We need a soft layer between each grinding wheel and its steel flanges, so that the clamping pressure spreads over the wheel's rough face.

A machine has two wheels with a flange on each side, so four pieces, or 240 a year. The flanges are 55 mm across and bear only on a ring from 42 mm outward. The wheels have a 31.75 mm bore and sit on a 31.7 mm arbor. The arbor ends inside the wheel, so nothing centres the outer piece, which is laid on by hand.

One wheel is a cup, and its outer piece lies on the cup's floor, which is flat to 64 mm. The wheels run dry at 3450 rpm, with 1 N m from the motor.

Card gives way under the flange and fills the wheel's roughness, so no single grain carries the clamping load. It is cheap enough to replace with the wheel, and a die cuts the whole ring in one stroke.

- **Outside, 62 mm:** this stands 3.5 mm beyond the flange all round, so a piece laid a little off centre still covers the whole clamping ring. It also lies flat in the cup wheel, whose floor ends at 64 mm.
- **Bore, 32 mm:** it slips over the 31.7 mm arbor and stays well inside the 42 mm where the flange begins to bear.
- **Thickness:** 0.3 mm.

CAD program (OpenSCAD, mm):

```openscad
// Blotter. Paper between a wheel and each of its flanges.

$fn = 192;

WHEEL_BORE = 31.75;
BLOTTER_D = 62;
BLOTTER_T = 0.3;

module blotter() {
    linear_extrude(BLOTTER_T)
        difference() {
            circle(d = BLOTTER_D);
            circle(d = ceil(WHEEL_BORE));
        }
}

blotter();
```
